- Hangs a gripper frame under a robot's flange, through the middle of a rotary union.
- Datum: the flange's face and axis, z downward.
- Flange: 230 mm across, 125 mm centring bore with 8 mm of free depth, six M12 threads and a 12 mm pin hole on a 200 mm circle, the pin hole midway between two threads.
- Union: 120 mm bore, from z = 36 to 146. It is carried by the frame, not by this part.
- Frame plate: top face at z = 146, six 13.5 mm holes and two 12 mm dowels on a 90 mm circle, screwed from below. The dowels are opposite each other, midway between holes, and in line with the flange's pin.
- A fixed arm passes 126 mm from the axis.
- Loads: 280 kg hanging, 2.4 kN·m of tilt, 2.3 kN·m of twist at peak.
- Every kilogram here counts against the payload.
- One per robot, 100 a year.

All faces are round about one axis, so this is a turned part: a disc for the flange and a post through the union. 6061-T6 keeps it under 6 kg.

The union's bore sets the post at 119.9 mm, far stronger than the load asks. With a 40 mm bore its modulus is about 150,000 mm³ across the screw and dowel holes in its end, and 2.4 kN·m of tilt gives 16 MPa. A cone from 144 mm down to the post spreads that load into the 20 mm disc and ends 4 mm above the union.

A 6 mm high spigot centres the disc in the flange, and six 13.5 mm holes take its screws. The post's end has six M12 threads, 33 mm deep, because aluminium needs the length. Friction under those screws holds about 1.6 kN·m of twist; the two dowels take the rest of a peak.

The model, in OpenSCAD:

```openscad
/*
Tool adapter. Its post passes through the rotary union, here called the swivel.
The origin is on the flange's face and axis, but z points up: the post ends at z = -146.
*/

$fn = 192;
eps = 0.01;

// M12
BOLT = 12;
PITCH = 1.75;
TAP_DRILL = 10.2;
CLEAR = 13.5;
THREAD = 33;

LEAD_IN = 1;
PLAY = 0.04;
DOWEL = [12, 32];
TOOL_DOWEL = [12, 30];
FLANGE_D = 230;
FLANGE_BORE = 125;
FLANGE_CIRCLE = 200;
ADAPTER_T = 20;
SWIVEL_BORE = 120;
SWIVEL_TOP = -36;
SWIVEL_L = 110;
HUB_Z = SWIVEL_TOP - SWIVEL_L;
HUB_CIRCLE = 90;

ADAPTER_SPIGOT = 6;
ADAPTER_BORE = 40;
POST_R = (SWIVEL_BORE - 0.06 - PLAY) / 2;
SPIGOT_R = (FLANGE_BORE - 0.06 - PLAY) / 2;

ADAPTER_PROFILE = [
    [ADAPTER_BORE / 2, HUB_Z],
    [POST_R - LEAD_IN, HUB_Z],
    [POST_R, HUB_Z + LEAD_IN],
    [POST_R, SWIVEL_TOP + 4],
    [SWIVEL_BORE / 2 + 12, -ADAPTER_T],
    [FLANGE_D / 2 - 1, -ADAPTER_T],
    [FLANGE_D / 2, 1 - ADAPTER_T],
    [FLANGE_D / 2, -1],
    [FLANGE_D / 2 - 1, 0],
    [SPIGOT_R, 0],
    [SPIGOT_R, ADAPTER_SPIGOT - LEAD_IN],
    [SPIGOT_R - LEAD_IN, ADAPTER_SPIGOT],
    [ADAPTER_BORE / 2, ADAPTER_SPIGOT]
];

module ring(d, count, z, start = 0) {
    for (k = [0 : count - 1])
        rotate([0, 0, start + 360 * k / count])
            translate([d / 2, 0, z])
                children();
}

// Through the flange, down from its face.
module flange_hole(d) {
    translate([0, 0, -ADAPTER_T - eps])
        cylinder(d = d, h = ADAPTER_T + 2 * eps);
}

// Blind, up from the end of the post.
module hub_hole(d, depth) {
    translate([0, 0, -eps])
        cylinder(d = d, h = depth + eps);
}

module tapped() {
    hub_hole(BOLT, THREAD);
    hub_hole(TAP_DRILL, THREAD + ceil(3 * PITCH));
}

difference() {
    rotate_extrude()
        polygon(ADAPTER_PROFILE);

    // Flange bolts and pin
    ring(FLANGE_CIRCLE, 6, 0) flange_hole(CLEAR);
    ring(FLANGE_CIRCLE, 1, 0, 90) flange_hole(TOOL_DOWEL[0]);

    // Hub bolts and dowels; each hole takes half of a dowel (diameter, length)
    ring(HUB_CIRCLE, 6, HUB_Z) tapped();
    ring(HUB_CIRCLE, 2, HUB_Z, 90) hub_hole(DOWEL[0], DOWEL[1] / 2 + 2);
}
```
